The cap closes the top of a motor's turning bell and passes its torque to the propeller: 8.2 mN m at 26,000 rpm, with 1 N of lift. Soot must stay out, so no vents. Yearly need: 1,200.

All heights are from the motor's foot. The shaft is 1.99 mm, with a 3 mm shoulder at 9.5 mm for the cap to rest on. A steel ring, 14 mm outside and 12.6 mm inside, hangs from the cap with its top at 10.6 mm. Inside the ring sit twelve magnets, evenly spaced, each 2.45 mm wide and 0.7 mm thick, with their tops at 8.75 mm; somebody places them by hand. The fixed stator is 10.8 mm across up to 8.5 mm; its coils reach 9.2 mm, out to a radius of 4.85 mm.

The propeller's hub sits on top at 11.8 mm. It is 4.9 mm high and held by two M2 x 7 screws, 5 mm apart, which crews undo often.

Placing twelve magnets evenly by hand is the hard part of this rotor, so the cap does the spacing. Its skirt reaches down inside the ring and has twelve slots, 2.5 mm wide and 1 mm high. Each takes the end of one magnet and stops it at 8.75 mm.

I turn the cap for concentricity, then mill the slots. Its spigot is 12.58 mm, 0.02 mm under the ring's bore for a bonded fit, and the shaft's hole has the same play. Above the spigot a 14 mm rim sits on the ring.

The top is 2.3 mm thick, from 9.5 to 11.8 mm, which clears the coils by 0.3 mm. The propeller screws reach 7 - 4.9 = 2.1 mm into it. With threads so short and so often undone, I choose 7075-T6 for its strength. Torque puts only 8.2 / 5 = 1.6 N on each screw. The screws fill the only other holes, so the bell stays closed.

The model, in CadQuery:

```python
"""Rotor cap. Closed against dust. It sits on the shaft's shoulder; its spigot carries the ring, and the slots of its skirt take the magnets' ends."""

import cadquery as cq

M2 = 2
MOTOR_D = 14
MOTOR_H = 11.8
RING_BORE, RING_Z, RING_H = 12.6, 2.3, 8.3
BEARING_BORE = 2
SEAT_PLAY = 0.02  # of every seat that is bonded with retaining compound
STATOR_Z = 4
STATOR_H = 4.5
POLES = 12
MAGNET_H = 5
MAGNET_Z = STATOR_Z + (STATOR_H - MAGNET_H) / 2
COMB_BORE, COMB_SLOT, COMB_H = 11.3, 2.5, 1  # the cap's skirt spaces the magnets and stops their ends
COMB_Z = MAGNET_Z + MAGNET_H - COMB_H
CAP_Z, CAP_EDGE = 9.5, 0.9
SHAFT_D = BEARING_BORE - 0.01
LEAD_IN = 0.15
PROP_SCREW_PITCH = 5

PROP_HOLES = [(-PROP_SCREW_PITCH / 2, 0), (PROP_SCREW_PITCH / 2, 0)]


def turned(*points):
    """A half section (radius, height), to revolve about z."""
    return cq.Workplane("XZ").polyline(points).close()


bore, spigot, rim, ring_top = (SHAFT_D + SEAT_PLAY) / 2, (RING_BORE - SEAT_PLAY) / 2, MOTOR_D / 2, RING_Z + RING_H
section = turned((bore, CAP_Z + LEAD_IN), (bore + LEAD_IN, CAP_Z), (COMB_BORE / 2, CAP_Z), (COMB_BORE / 2, COMB_Z), (spigot - 0.3, COMB_Z), (spigot, COMB_Z + 0.3),
                 (spigot, ring_top), (rim, ring_top), (rim, MOTOR_H - CAP_EDGE), (rim - CAP_EDGE, MOTOR_H), (bore, MOTOR_H))
slots = (
    cq.Workplane("XY", origin=(0, 0, COMB_Z))
    .polarArray(spigot, 0, 360, POLES)
    .rect(COMB_SLOT, COMB_SLOT)
    .extrude(COMB_H)
)
prop_holes = cq.Workplane("XY").pushPoints(PROP_HOLES).circle(M2 / 2).extrude(MOTOR_H)
cap = section.revolve(360, (0, 0, 0), (0, 1, 0)).cut(slots).cut(prop_holes)

result = cap
```
